Could you do the hard cover for the back of a robot finger's first segment? It protects a small circuit board and its soldered leads from knocks, and has to come off for repair.

From the knuckle axis, y goes to the back of the hand and z to the fingertip. The segment is 15.2 mm wide. Its back edge runs straight from y = 10.3 at z = -8.9 to y = 8.2 at z = 28.5, where a wider head begins. The board lies between the segment's walls, below that edge.

A rubber pad, 18 mm wide, covers the front and sides up to y = 7. With the finger open, the eye of a push rod, 5.6 mm across, reaches up to z = -2.8 in the middle, and out to y = 10.1. Stay below y = 13. The yearly need is 2,000.

A small open cap at 2,000 a year is a plain injection moulding in PC-ABS, drawn straight off toward the back. Its inner sides, up to 2.9 mm deep, and both end faces would drag in the mould if they stood straight, so they have 1° of draft. That opens the inside by 0.05 mm a side at the rim, and takes up to 0.07 mm off each end at the back.

It starts at y = 7.1, 0.1 mm from the rubber, and is 18 mm wide like the pad, so that the finger's sides run through. Inside it is 15.4 mm wide at its deepest and 15.5 mm at the rim, which leaves 0.1 to 0.15 mm of play on each side of the segment and walls of 1.1 to 1.2 mm, as the outside narrows a little toward the back and the head.

The inner face follows the segment's sloping edge with a gap of 0.05 mm, enough for thin adhesive tape that can be peeled for repair. The outside falls from y = 11.2 at the knuckle to 9.6 at the head, so the back is 1.2 to 1.3 mm thick, and 0.9 mm at its very end. Its long edges are rounded with 1.8 mm.

At its rim the cap runs from z = -3 to 28.4. At the knuckle end a notch 6.2 mm wide and 2 mm deep clears the push rod's eye.

CAD program (build123d, mm):

```python
"""Proximal back."""

import math
from build123d import *

PLAY = 0.05
PROXIMAL_W = 15.2
HEAD_Z = 28.5
SPINE = ((10.3, -8.9), (8.2, 28.5))


def turned(point, about, degrees):
    c, s, a, b = math.cos(math.radians(degrees)), math.sin(math.radians(degrees)), point[0] - about[0], point[1] - about[1]
    return about[0] + a * c - b * s, about[1] + a * s + b * c


def heading(a, b):
    return math.degrees(math.atan2(b[1] - a[1], b[0] - a[0]))


def step(point, degrees, length):
    return turned((point[0] + length, point[1]), point, degrees)


def corners(points):
    """Each corner of an outline, anticlockwise: place, radius, the heading into it and the turn that it makes."""
    if sum(a[0] * b[1] - b[0] * a[1] for a, b in zip(points, [*points[1:], points[0]])) < 0:
        points = points[::-1]
    for a, p, b in zip([points[-1], *points[:-1]], points, [*points[1:], points[0]]):
        yield p[:2], (p[2] if len(p) > 2 else 0), heading(a, p), (heading(p, b) - heading(a, p) + 180) % 360 - 180


def inset(points, by):
    """The outline moved inward."""
    return [(*step(p, way + turn / 2 + 90, by / math.cos(math.radians(turn / 2))), r and max(r - math.copysign(1, turn) * by, 0.3))
            for p, r, way, turn in corners(points)]


def joined(runs, plane):
    """A sketch from corners (one point) and arcs (three points), with straight lines between them."""
    runs, edges = [[plane.from_local_coords(p) for p in run] for run in runs], []
    for run, after in zip(runs, [*runs[1:], runs[0]]):
        if len(run) == 3:
            edges.append(Edge.make_three_point_arc(*run))
        if (run[-1] - after[0]).length > 1e-6:
            edges.append(Edge.make_line(run[-1], after[0]))
    return Face(Wire(edges))


def sketch(points, plane=Plane.XY):
    """A polygon; a third number rounds that corner."""
    runs = []
    for p, r, way, turn in corners(points):
        half = math.radians(abs(turn) / 2)
        crown = step(p, way + turn / 2 + math.copysign(90, turn), r / math.cos(half) - r)
        runs.append([step(p, way, -r * math.tan(half)), crown, step(p, way + turn, r * math.tan(half))] if r else [p])
    return joined(runs, plane)


def oblong(a0, a1, b0, b1, r=0):
    return [(a0, b0, r), (a1, b0, r), (a1, b1, r), (a0, b1, r)]


def side(x=0):
    """Sketch plane in y and z; it extrudes toward +x."""
    return Plane.YZ.offset(x)


def front(y=0):
    """Sketch plane in x and z; it extrudes toward -y."""
    return Plane.XZ.offset(-y)


def level(z=0):
    return Plane.XY.offset(z)


X = Vector(1, 0, 0)
CUT, KEEP = Mode.SUBTRACT, Mode.INTERSECT


def slab(points, half=70):
    """A side outline, drawn out to both sides."""
    return Solid.extrude(sketch(points, side(-half)), X * 2 * half)


def drafted(points, y0, y1, degrees=1, lean=0):
    """A front outline at y0 that narrows toward y1, and may lean upward."""
    rise = (y1 - y0) * math.tan(math.radians(lean))
    far = [(x, z + rise, r) for x, z, r in inset(points, abs(y1 - y0) * math.tan(math.radians(degrees)))]
    return Solid.make_loft([sketch(inset(points, 0), front(y0)).outer_wire(), sketch(far, front(y1)).outer_wire()], ruled=True)


def even(rows, count):
    """Rows at even steps, on curves that pass through the given ones and never overshoot them."""
    spans = [math.hypot(b[0] - a[0], max(abs(v - u) for u, v in zip(a[1:], b[1:]))) for a, b in zip(rows, rows[1:])]
    rates = [[(v - u) / h for u, v in zip(a, b)] for a, b, h in zip(rows, rows[1:], spans)]
    slopes = [rates[0], *([2 * p * q / (p + q) if p * q > 0 else 0 for p, q in zip(a, b)] for a, b in zip(rates, rates[1:])), rates[-1]]
    for i in range(count):
        s, k = i * sum(spans) / (count - 1), 0
        while k < len(spans) - 1 and s > spans[k]:
            s, k = s - spans[k], k + 1
        t, h = s / spans[k], spans[k]
        yield [(1 + 2 * t) * (1 - t) ** 2 * a + t * (1 - t) ** 2 * h * p + t * t * (3 - 2 * t) * b + t * t * (t - 1) * h * q
               for a, b, p, q in zip(rows[k], rows[k + 1], slopes[k], slopes[k + 1])]


def lofted(section, rows, count=16):
    """A smooth solid through the section of each row."""
    return Solid.make_loft([section(*row).outer_wire() for row in even(rows, count)])


def moulding(body, room, trim, *windows):
    with BuildPart() as piece:
        add(body)
        add(trim, mode=KEEP)
        add(room, mode=CUT)
        for window in windows:
            add(window, mode=CUT)
    return piece.part


PAD_EDGE = 7  # where the rubber meets the white back


def proximal_back_parts():
    def section(z, half, y):
        return sketch([(-half, 4), (half, 4), (half - 0.15, y, 1.8), (0.15 - half, y, 1.8)], level(z))
    body = lofted(section, [(-4, 9, 11.25), (14, 9, 10.4), (HEAD_Z + 0.5, 8.9, 9.57)], 6)  # the trim cuts both ends, with draft
    (y0, z0), (y1, z1) = SPINE
    rim = PROXIMAL_W / 2 + 0.15  # the inside narrows from here to 0.1 of play at its deepest
    room = slab([(0, z0), (y0 + PLAY, z0), (y1 + 0.12, z1 - 1.2), (y1 + 0.5, z1), (0, z1)]) & drafted(oblong(-rim, rim, -20, 40), PAD_EDGE, 13)
    trim = drafted(oblong(-20, 20, -3, HEAD_Z - 0.1), PAD_EDGE + 0.1, 13)
    return body, room, trim, drafted(oblong(-3.1, 3.1, -10, -1, 1), SPINE[1][0], 13, -1)


result = moulding(*proximal_back_parts())
```
